- Job: guide the stem of a small relief poppet, and end its lift after 4 mm.
- It sits in the end wall of the valve's cap. The wall is 4 mm thick with a 6 mm hole. Datum: the wall's inner face.
- The poppet's stem is 3.9 mm across, stainless steel, and runs through the wall. The poppet's flat back is 13 mm inside the datum when shut.
- A spring of 7.8 mm inside diameter surrounds the stem and bears on the wall.
- A knob on the stem comes within 1 mm of the wall's outer face.
- The poppet seals on a 15.7 mm circle and must close unaided, with only 3 N from the spring. It must not tilt or stick.
- It runs dry, in nitrogen and damp air, up to 70 °C.
- 300 pieces a year.

With only 3 N to close the valve, a stem that tilts or seizes would leave it leaking. The stem is stainless and gets no grease, so I use phosphor bronze, which doesn't gall against it.

The 4 mm bore gives the stem 0.1 mm of play. Guided by the 4 mm wall alone, the stem could tilt the seal by 0.1 / 4 × 15.7 = 0.39 mm from side to side. The bush is 13 mm long, which cuts that to 0.12 mm.

Its inner part is 7 mm across, so the spring passes around it with 0.4 mm to spare on each side. It reaches 9 mm inward, and the poppet's back meets its end after 13 - 9 = 4 mm.

A 6.025 mm spigot is pressed into the wall and ends flush, clear of the knob. The shoulder lies inside, so a poppet that hits the stop pushes the bush home. Turning and reaming in one chucking keep bore and spigot in line.

The model, in OpenSCAD:

```openscad
// Relief bush. Guides the poppet's stem and the spring, and stops the lift.
// z = 0 is the inner end, which the poppet meets. z points outward, and the wall's inner face is at z = 9.

$fn = 96;

PRESS = 0.025;
RELIEF_L = 34;
RELIEF_END = 4;
SEAT_H = 13;
POPPET_T = 4;
POPPET_STEM = 4;
LIFT = 4;
GUIDE_D = 7;
GUIDE_SEAT = 6;
GUIDE_Z = SEAT_H + POPPET_T + LIFT;

eps = 0.01;

// A disc from z0 up to z1, its top rim chamfered by bevel.
module disc(d, z0, z1, bevel = 0) {
    translate([0, 0, z0])
        hull() {
            cylinder(d = d, h = z1 - z0 - bevel);
            cylinder(d = d - 2 * bevel, h = z1 - z0);
        }
}

difference() {
    union() {
        disc(GUIDE_D, 0, RELIEF_L - RELIEF_END - GUIDE_Z);
        disc(GUIDE_SEAT + PRESS, 0, RELIEF_L - GUIDE_Z, bevel = 0.3);
    }
    disc(POPPET_STEM, -eps, RELIEF_L);
}
```
